Wear part wanted: the end of a probe that touches molten aluminium once per shot and closes a circuit.

It goes on a 6 mm stainless rod whose last 22 mm are threaded M6. The rod enters by 14 mm, and a thin locknut, 10 mm across flats, sits behind. Neighbouring probes stand 25 mm away on either side, and drops mustn't bridge the gap.

In the worst overrun a second probe, set 25 mm back, stops the arm, which needs 6 mm more. So up to 31 mm of this piece can be under metal at about 700 °C. The joint with the rod has to stay dry.

The melt slowly eats steel. Changing the piece should take a minute with hand tools. Three per robot make 900 a year, plus spares.

At most 31 mm gets wet, so I make the tip 62 mm long: the thread's mouth stays another 31 mm above the metal. The hole is drilled 20 mm deep, which leaves 42 mm of solid steel below it to be eaten away before the joint is in danger.

It is 12 mm across, twice the rod, so it outlasts a bare rod end, and it still leaves 13 mm to the next probe. The last 20 mm taper to a 2 mm end. The point meets the surface at a definite height, and metal runs off it instead of hanging as a wide drop.

The M6 thread is 17 mm deep for the rod's 14, so the locknut tightens against the tip's face and not against the bottom of the hole.

Stainless 304 matches the rod and doesn't rust between shots, which keeps the contact good. Turned from bright bar and milled on two sides, it is cheap enough to throw away.

For the quick change the tip has two flats at the mouth, 10 mm across and 8 mm long. Round all over, it would give a spanner no hold against the locknut. The flats leave 2 mm of wall over the thread and take the same size of spanner as the nut. They are locked facing the neighbouring probes, so that both spanners come in across the row. That takes a quarter turn at most, which moves the point by 0.25 mm.

Stainless on stainless tends to seize in this heat, so each new tip goes on with nickel anti-seize paste on the thread. At 1 mm a turn, the old tip takes 14 turns off and the new one 14 on. At a turn a second that is 28 seconds, which leaves about half a minute for the nut and the paste.

The part in CadQuery (millimetres):

```python
"""Probe tip, drawn point up: the thread's mouth is at z = 0 and the point at z = 62."""

import cadquery as cq

PITCH = {3: 0.5, 4: 0.7, 5: 0.8, 6: 1, 8: 1.25, 10: 1.5, 12: 1.75, 16: 2}
LEAD_IN = 0.5  # chamfer on shafts, spigots and seats

PROBE_D = 6
TIP_D, TIP_L, TIP_CONE, TIP_END_D, TIP_THREAD = 12, 62, 20, 2, 14
TIP_AF, TIP_FLAT_L = 10, 8  # two flats at the mouth, for the same size of spanner as the locknut

TIP_PROFILE = [(TIP_D / 2 - LEAD_IN, 0), (TIP_D / 2, LEAD_IN), (TIP_D / 2, TIP_L - TIP_CONE), (TIP_END_D / 2, TIP_L)]
TIP_HOLE_DEPTH = TIP_THREAD + 3  # fitted with nickel anti-seize paste


def make_probe_tip():
    lead = PITCH[PROBE_D]
    drilled = TIP_HOLE_DEPTH + 3 * lead  # Depth of the full diameter of the drill.

    tip = (
        cq.Workplane("XZ")
        .polyline([(0, 0), *TIP_PROFILE, (0, TIP_L)])
        .close()
        .revolve(360, (0, 0, 0), (0, 1, 0))
    )
    thread = cq.Workplane("XY").circle(PROBE_D / 2).extrude(TIP_HOLE_DEPTH)
    tapping_drill = cq.Workplane("XY").circle((PROBE_D - lead) / 2).extrude(drilled)
    flats = (
        cq.Workplane("XY")
        .pushPoints([(side * (TIP_AF + TIP_D) / 2, 0) for side in (-1, 1)])
        .box(TIP_D, TIP_D, TIP_FLAT_L, centered=(True, True, False))
    )
    return tip.cut(thread).cut(tapping_drill).cut(flats)


result = make_probe_tip()
```
